Hair that winds round a robot's brush roller is cut by a blade sliding inside the roller. This still part carries the roller's idle end and also works the blade. Datum: roller axis, at the block's inner face.

- The roller turns at 1,355 rpm on a 3 mm pin in a bronze bush, 6 mm outside and 4 long.
- The blade's acetal rod, 3 mm thick with a ball end, circles with the roller at 6 mm radius. A spring presses it outward with 1.6 to 2.9 N. It must move 3 mm to and fro once a turn.
- The roller's end is a cup round the axis: free between 6.8 and 17.2 mm diameter, to 5.9 mm inward of the datum.
- The housing's cell is 12.2 wide and 7.8 deep outward at its foot, and narrows by 0.2 a side toward its top. It ends 6 mm above the axis, and a cover closes it 15 mm below.
- The owner takes it out with the roller, without tools.
- Yearly need: 300,000.

The rod already circles with the roller, so a fixed slanted ring can move it without another drive. The slope follows from the stroke: atan(1.5 / 6) = 14°, which gives 1.5 mm either side of the middle at the rod's radius.

The ring measures 8 mm inside and 16 outside. It clears both walls of the cup by about 0.6 mm and gives the ball a track 4 mm wide. At its highest point it stands 5.2 mm inward, 0.7 short of the cup's floor.

The body is a plain upright block, 11.6 wide and 20.9 high. It slides into the cell from below with 0.3 mm at each side at the foot and about 0.1 at the top, and its flat sides keep it from turning with the roller.

Block and ring are one nylon moulding, as nylon wears well against the acetal ball. The bush presses into a 5.95 mm seat, 4 deep. A pocket in the outer face keeps the wall from becoming a thick lump that would sink.

The part in build123d (millimetres):

```python
"""Bearing block."""

import math
from functools import cache
from build123d import *

DRAFT = 0.6
PINION_Z = 12
MODULES = (0.5, 0.7, 0.8)
PLATE = 2
ROLLER_Y = 32
ROLLER_R = 20
ROLLER_TURN = 108
BLADE_T = 0.3
BLADE_STROKE = 3
BLADE_PLAY = 0.04
PUSH_ROD = (6, 3)
SWASH_X, SWASH_D, SWASH_A = 79.4, (8, 16), math.degrees(math.atan(BLADE_STROKE / 2 / PUSH_ROD[0]))  # the slanted ring that works the blade
HOUSING_X = 85
GUARD_Z = 3
ROLLER_TEETH, ROLLER_LEAN = (62, 20, 30), 82
ROLLER_GEAR_X = (MODULES[0] * (PINION_Z + ROLLER_TEETH[0]) / 2, MODULES[0] * (PINION_Z + ROLLER_TEETH[0]) / 2 + MODULES[2] * sum(ROLLER_TEETH[1:]) / 2)


def polar(r, a, about=(0, 0)):
    return about[0] + r * math.cos(math.radians(a)), about[1] + r * math.sin(math.radians(a))


def heading(a, b):
    return math.degrees(math.atan2(b[1] - a[1], b[0] - a[0]))


def disc(d, at=(0, 0)):
    return Face(Wire.make_circle(d / 2, Plane((*at[:2], 0))))


def discs(d, places):
    return [disc(d, at) for at in places]


def poly(points, r=0):
    points = list(points)
    if sum(a[0] * b[1] - a[1] * b[0] for a, b in zip(points, points[1:] + points[:1])) < 0:
        points.reverse()
    face = Face(Wire.make_polygon(points))
    return face.fillet_2d(r, face.vertices()) if r else face


def rect(x0, x1, y0, y1, r=0, grow=0):
    (x0, x1), (y0, y1) = sorted((x0, x1)), sorted((y0, y1))
    return poly([(x0 - grow, y0 - grow), (x1 + grow, y0 - grow), (x1 + grow, y1 + grow), (x0 - grow, y1 + grow)], r)


def oblong(w, h, at=(0, 0), r=0):
    return rect(at[0] - w / 2, at[0] + w / 2, at[1] - h / 2, at[1] + h / 2, r)


def meshing(angle, teeth, other, toward=0):
    """The angle of a gear of other teeth that lies toward that side of one standing at angle."""
    return (toward + 180 - 180 / other - (angle - toward) * teeth / other) % (360 / other)


def prism(outlines, z0, z1, draft=DRAFT, on=Plane.XY):
    """Solids that have the outlines at z0 and narrow by the draft toward z1; walls up to 3 deep stay straight."""
    solids = []
    for face in outlines if isinstance(outlines, list) else outlines.faces():
        solid = Solid.extrude(face.moved(Pos(0, 0, z0)), (0, 0, z1 - z0))
        if draft and (abs(z1 - z0) > 3 or draft != DRAFT):
            solid = solid.draft([f for f in solid.faces() if abs(f.normal_at().Z) < 0.5], Plane((0, 0, z0), z_dir=(0, 0, z1 - z0)), draft)
        solids.append(solid.moved(on.location))
    return solids[0] if len(solids) == 1 else Compound(solids)


def boss(outlines, z0, z1, draft=DRAFT, on=Plane.XY):
    add(prism(outlines, z0, z1, draft, on))


def pocket(outlines, z0, z1, draft=DRAFT, on=Plane.XY):
    add(prism(outlines, z0, z1, draft, on), mode=Mode.SUBTRACT)


def bore(d, places, z0, z1, on=Plane.XY):
    """Pin holes and small seats, without draft."""
    pocket(discs(d, places), z0, z1, 0, on)


ORIGIN = [(0, 0)]
ROLLER_MOTOR = polar(ROLLER_GEAR_X[1], ROLLER_LEAN, (ROLLER_Y, ROLLER_R))
ROLLER_BOX = Plane((-HOUSING_X - PLATE, *ROLLER_MOTOR), x_dir=(0, *polar(-1, ROLLER_LEAN)), z_dir=(-1, 0, 0))


@cache
def make_bearing_block():
    """Stands still at the roller's idle end. As the roller turns, its slanted ring drives the hair blade to and fro. From the datum, y points up and z outward."""
    rod = (BLOCK_AT.inverse() * BLADE_AT[0] * Pos(0, PUSH_ROD[0], BLADE_T / 2)).position
    slant = Location((0, 0, SWASH_X - BLOCK_AT.position.X), heading((0, 0), tuple(rod))) * Rot(SWASH_A, 0, 0)
    with BuildPart() as p:
        boss(disc(SWASH_D[1]) - disc(SWASH_D[0]), 0, -7)
        pocket(oblong(30, 30), 0, -10, 0, Plane(slant))
        boss(rect(-5.8, 5.8, GUARD_Z + 2 - ROLLER_R, 5.9, 1), 0, 7.6)
        pocket(rect(-4, 4, GUARD_Z + 3.8 - ROLLER_R, -5.2, 0.6), 7.6, 1.8)
        bore(5.95, ORIGIN, 0, 4)
        bore(4.2, ORIGIN, 4, 7.6)
    return p.part


def nearest(angle, pitch, wanted):
    return wanted + (angle - wanted + pitch / 2) % pitch - pitch / 2


def on(at, z, angle=0):
    return Location((*at[:2], z), angle)


def toward(at, way, x_dir=(0, 0, 1)):
    return Plane(at, x_dir=x_dir, z_dir=way).location


X = (1, 0, 0)
Y = (0, 1, 0)
ROLLER_TRAIN = ROLLER_BOX.location
ROLLER_FIRST_A = meshing(0, PINION_Z, ROLLER_TEETH[0])
ROLLER_GEAR_AT = ROLLER_TRAIN * on((ROLLER_GEAR_X[1], 0), 0, nearest(meshing(ROLLER_FIRST_A, *ROLLER_TEETH[1:]), 360 / ROLLER_TEETH[2], ROLLER_TURN))
ROLLER_AT = ROLLER_GEAR_AT * Pos(0, 0, -HOUSING_X - PLATE)
BLADE_AT = [ROLLER_AT * toward((0, s * BLADE_PLAY / 2, 0), (0, s, 0)) for s in (1, -1)]  # the moving blade and the fixed one, face to face
BLOCK_AT = toward((HOUSING_X - 2.4, ROLLER_Y, ROLLER_R), X, Y)

result = make_bearing_block()
```
